- Cover for the big-toe end of a prosthetic foot's springs. It keeps their edges off the foot shell.
- Datum: foot's centre line, at the cap's rear edge, on the springs' bond face; x to the little toe, y rearward, z up (mm).
- Toe to cover: outer edge x −31 at the rear to −26 at y −42; tip across to x −17; inner edge back to a shoulder at y −22.5 (inside corner radius 10), then along x −3.5 to the rear.
- Toe height: z −4 to 6 at the rear, narrowing by 3° below and 2.5° above toward the tip.
- A lashing 0.5 thick surrounds it from y −11 to −1.
- The next toe's cap begins at x 2. A sandal thong needs x −10 to 2 free ahead of y −33.
- Shell floor at z −5.5 at the rear.
- Up to 1,956 N on one toe; sea water; 2,000 yearly; glued on from the front.

Between the toe and the shell floor there is only 1.5 mm at the rear, and the lashing takes 0.5 of it. The cap therefore has to be a thin, tough skin. An ether-based TPU bears the rubbing and sea water, where an ester-based one would break down in the wet, and 2,000 a year repays an injection mould.

The pocket stands 0.2 mm or more off the toe and its lashing for glue. That leaves 0.8 mm of wall above and below, and 1.3 mm at the sides ahead of the lashing. The outside swells by 0.5 mm over the lashing, blended with a 20 mm radius. Both pocket and toe narrow toward the tip, so the cap slides on from the front.

The inner side follows the toe's notch, and its flank stands near x −15 where the thong passes. The side along the gap has 0.6° of draft. Outer edges are rounded 1.8 mm so that they don't cut the shell. Ahead of the lashing this thins the wall to 0.68 mm along the toe's square edges, its thinnest place.

The model, in FreeCAD:

```python
"""Medial toe cap."""

import FreeCAD as App
import Part
from FreeCAD import Vector
from math import radians, sin, sqrt, tan

TRIM = 1  # moulded stock ahead of the toes
BOND = 0.5
KEEL_TOE, KEEL_WEDGE = 5.5, 2.5  # thickness at the mouth, and taper toward the tip
SOLE_TOE, SOLE_WEDGE = 4, 3
WRAP_FROM = -11
WRAP_T = 0.5
TOE_GAP, TOE_HALF, TOE_ROOT = 7, 31.5, 3  # the trimmed outline starts TOE_ROOT behind the mouth
GAP_DRAFT = 0.6  # lets the caps leave their moulds
LITTLE_L = 43  # the lateral toe
BIG_L, BIG_OUT, BIG_IN, BIG_SWEEP, BIG_R = 42, -26, -17, 600, 3  # the medial toe
NOTCH_X, NOTCH_Y, NOTCH_R, SHOULDER_R = -16, -22.5, 10, 1.5  # room for a sandal's thong
CAP_SIDE, CAP_WALL, CAP_GLUE = 1.5, 1, 0.2  # the cap stands so far off the toe's sides and faces, glue line included
CAP_EDGE, CAP_LIP = 1.8, 0.5
POCKET_R = 1.5  # the corners of the cap's pocket pass over the toe's square edges
SWELL_FROM, SWELL_TO, SWELL_R = -17, -12, 20  # the cap rises over the wrap


def line(start, end):
    return Part.LineSegment(start, end).toShape()


def arc(start, middle, end):
    return Part.Arc(start, middle, end).toShape()


def rounded_path(points, radii):
    """Straight edges through the points, with an arc at each corner between the ends."""
    edges, here = [], points[0]
    for before, corner, after, radius in zip(points, points[1:], points[2:], radii):
        back, ahead = (before - corner).normalize(), (after - corner).normalize()
        half_angle = back.getAngle(ahead) / 2
        reach = radius / tan(half_angle)
        start, end = corner + back * reach, corner + ahead * reach
        middle = corner + (back + ahead).normalize() * (radius / sin(half_angle) - radius)
        edges += [line(here, start), arc(start, middle, end)]
        here = end
    return edges + [line(here, points[-1])]


BLANK_TIP = -LITTLE_L - TRIM


def toe_top(y):
    return BOND + KEEL_TOE + y * tan(radians(KEEL_WEDGE))


def toe_under(y):
    return -SOLE_TOE - y * tan(radians(SOLE_WEDGE))


def toe_plan():
    """The medial toe from above, with the sandal notch."""
    def inner(y):
        return Vector(-(TOE_GAP / 2 + (TOE_ROOT - y) * tan(radians(GAP_DRAFT))), y, 0)

    root = Vector(-TOE_HALF, TOE_ROOT, 0)
    tip = Vector(BIG_OUT, -BIG_L, 0)

    # the outer side is an arc about a far centre on the inner side
    chord = root - tip
    across = Vector(chord.y, -chord.x, 0).normalize()
    centre = (root + tip) * 0.5 + across * sqrt(BIG_SWEEP**2 - (chord.Length / 2)**2)

    # the outer corner of the tip, rounded between that arc and the straight tip
    round_y = -BIG_L + BIG_R
    round_x = centre.x - sqrt((BIG_SWEEP - BIG_R)**2 - (round_y - centre.y)**2)
    round_centre = Vector(round_x, round_y, 0)
    foot = Vector(round_x, -BIG_L, 0)
    side = centre + (round_centre - centre).normalize() * BIG_SWEEP
    round_middle = round_centre + (foot + side - round_centre * 2).normalize() * BIG_R
    side_middle = centre + (root + side - centre * 2).normalize() * BIG_SWEEP

    points = [foot, Vector(BIG_IN, -BIG_L, 0), Vector(NOTCH_X, NOTCH_Y, 0), inner(NOTCH_Y), inner(TOE_ROOT)]
    edges = rounded_path(points, [BIG_R, NOTCH_R, SHOULDER_R])
    edges += [line(points[-1], root), arc(root, side_middle, side), arc(side, round_middle, foot)]
    return Part.Face(Part.Wire(edges))


def toe_side(start, end, on_faces):
    """The bonded toes in the side view, grown on their two faces."""
    points = [
        Vector(0, start, toe_under(start) - on_faces),
        Vector(0, end, toe_under(end) - on_faces),
        Vector(0, end, toe_top(end) + on_faces),
        Vector(0, start, toe_top(start) + on_faces),
    ]
    return Part.Face(Part.makePolygon(points + points[:1]))


def toe_body(round_sides, view):
    """One bonded toe within a side view, grown at its sides."""
    plan = toe_plan().makeOffset2D(round_sides)
    body = plan.translated(Vector(0, 0, -2 * SOLE_TOE)).extrude(Vector(0, 0, 4 * SOLE_TOE))
    return body.common(view.extrude(Vector(-2 * TOE_HALF, 0, 0))).removeSplitter().Solids[0]


def side_edges(body):
    """The edges in which a toe's upper and lower face meet its sides."""
    edges = []
    for edge in body.Edges:
        box = edge.BoundBox
        upright = max(box.XLength, box.YLength) < 0.01
        crosses_toe = box.XLength > TOE_HALF / 2
        if not upright and not crosses_toe:
            edges.append(edge)
    return edges


def toe_band(grown, start, end, corner_r):
    """A length of one toe with the rounded edges that the wrap runs over, grown all round."""
    body = toe_body(grown, toe_side(start, end, grown))
    return body.makeFillet(corner_r, side_edges(body))


def cap_side():
    """A cap in the side view."""
    rows = [(BLANK_TIP - CAP_SIDE, CAP_WALL), (SWELL_FROM, CAP_WALL), (SWELL_TO, CAP_WALL + WRAP_T), (0, CAP_WALL + WRAP_T)]
    under = [Vector(0, y, toe_under(y) - wall) for y, wall in rows]
    top = [Vector(0, y, toe_top(y) + wall) for y, wall in reversed(rows)]
    edges = rounded_path(under, [SWELL_R, SWELL_R]) + [line(under[-1], top[0])]
    edges += rounded_path(top, [SWELL_R, SWELL_R]) + [line(top[-1], under[0])]
    return Part.Face(Part.Wire(edges))


def cap_pocket():
    """Room for the toe, its wrap and the glue."""
    toe = toe_body(CAP_GLUE, toe_side(BLANK_TIP - CAP_SIDE, WRAP_FROM, CAP_GLUE))
    wrap = toe_band(WRAP_T + CAP_GLUE, WRAP_FROM - CAP_GLUE, TOE_ROOT / 2, POCKET_R)
    return toe.fuse(wrap).removeSplitter()


def cap_outside():
    body = toe_body(CAP_SIDE, cap_side())
    outside = body.makeFillet(CAP_EDGE, side_edges(body))
    mouth = max(outside.Faces, key=lambda face: face.CenterOfMass.y)
    return outside.makeFillet(CAP_LIP, mouth.Edges)


outside, pocket = cap_outside(), cap_pocket()

result = outside.cut(pocket)
Part.show(result)
```
